This plate is the foot of a welding robot's pedestal and ties it to the hall floor. Take the plate's centre as datum. Four M16 anchors stand on a 756 mm square, and the customer keeps 900 mm square of floor free. A steel column, 436 mm square outside, stands centred on the plate. Four upright gussets, 12 mm thick, run out along the diagonals from 300 to 497 mm from the centre. Column and gussets are mild steel and are joined to the plate for good.

The robot and pedestal weigh about 410 kg. At worst, when shoulder and waist brake at their drives' peaks, they apply an overturning moment of about 7 kN·m at the floor, in any direction, and 2 kN·m about the vertical. The hall is dry but dusty, with weld spatter. We need 400 a year.

Column and gussets are welded on, so the plate is S235, laser cut. It is 810 mm square, which leaves 27 mm from each anchor's centre to the edge and stays well inside the 900 mm bay.

Thickness follows from the anchors. If the moment acts along a diagonal, one anchor pulls 7 kN·m/1.069 m = 6.5 kN. It stands 38 mm beyond the gusset's tip, where the corner is 152 mm wide. At 12 mm thick, the stress there is 6,500 x 38/(152 x 12²/6) = 68 MPa, under a third of the yield of 235 MPa.

The anchor holes are 18 mm, which gives M16 anchors 2 mm of play, and have a small lead-in on top. The corners are rounded to 25 mm and the upper edges broken by 0.4 mm. A 200 mm opening lies in the middle, inside the column.

The model, in build123d:

```python
"""Floor plate."""

import math
from build123d import *

UP = Plane.XY  # (x, y), z
CENTRE = ((0, 0),)
CUT = Mode.SUBTRACT
LEAD_IN = 0.5  # chamfer on top of the anchor holes
EDGE_BREAK = 0.4


def grid_of(us, vs):
    return [(u, v) for u in us for v in vs]


def outline(points):
    """A sketch through corners (u, v), or (u, v, radius) where they are rounded."""
    with BuildSketch() as shape:
        Polygon(*[p[:2] for p in points], align=None)
        for u, v, radius in (p for p in points if len(p) > 2 and p[2]):
            fillet(shape.vertices().sort_by_distance((u, v, 0))[0], radius)
    return shape.sketch


def box(u0, u1, v0, v1, radius=0):
    return [(u0, v0, radius), (u1, v0, radius), (u1, v1, radius), (u0, v1, radius)]


def slab(plane, shape, start, end, mode=Mode.ADD, edge=0, draft=0):
    """Extrudes corners or a sketch between two heights; edge rounds both rims, and draft narrows it on the way."""
    sketch = outline(shape) if isinstance(shape, list) else shape
    with BuildPart() as body:
        extrude(plane.offset(start) * sketch, amount=abs(end - start), dir=plane.z_dir * math.copysign(1, end - start), taper=draft)
        if edge:
            fillet(body.faces().filter_by(Axis(plane.origin, plane.z_dir)).edges(), edge)
    add(body.part, mode=mode)


def rod(plane, d, start, end, at=CENTRE, mode=Mode.ADD):
    with BuildSketch() as discs:
        with Locations(*at):
            Circle(d / 2)
    slab(plane, discs.sketch, start, end, mode)


def bore(plane, d, start, end, at=CENTRE):
    rod(plane, d, start, end, at, CUT)


def spun(plane, corners, mode=Mode.ADD, at=(0, 0)):
    """Revolves corners (radius, height) or (radius, height, fillet) about the plane's normal."""
    origin = plane.from_local_coords((*at, 0))
    revolve(Plane(origin, x_dir=plane.x_dir, z_dir=-plane.y_dir) * outline(corners), Axis(origin, plane.z_dir), mode=mode)


def seat(plane, d, face, floor, at=(0, 0)):
    """A machined bore from a face to its floor, with a lead-in."""
    way = math.copysign(LEAD_IN, floor - face)
    spun(plane, [(0, face), (d / 2 + LEAD_IN, face), (d / 2, face + way), (d / 2, floor), (0, floor)], CUT, at)


FLOOR, FLOOR_T, ANCHOR_PITCH, ANCHOR_D = 810, 12, 756, 18
FLOOR_OUTLINE, ANCHORS = box(-FLOOR / 2, FLOOR / 2, -FLOOR / 2, FLOOR / 2, 25), grid_of(*2 * [(-ANCHOR_PITCH / 2, ANCHOR_PITCH / 2)])
VENT_D = 200  # opening in the floor plate

with BuildPart() as plate:
    slab(UP, FLOOR_OUTLINE, 0, FLOOR_T)
    chamfer(plate.faces().sort_by(Axis.Z)[-1].edges(), EDGE_BREAK)
    for at in ANCHORS:
        seat(UP, ANCHOR_D, FLOOR_T, 0, at)
    bore(UP, VENT_D, 0, FLOOR_T)

result = plate.part
```
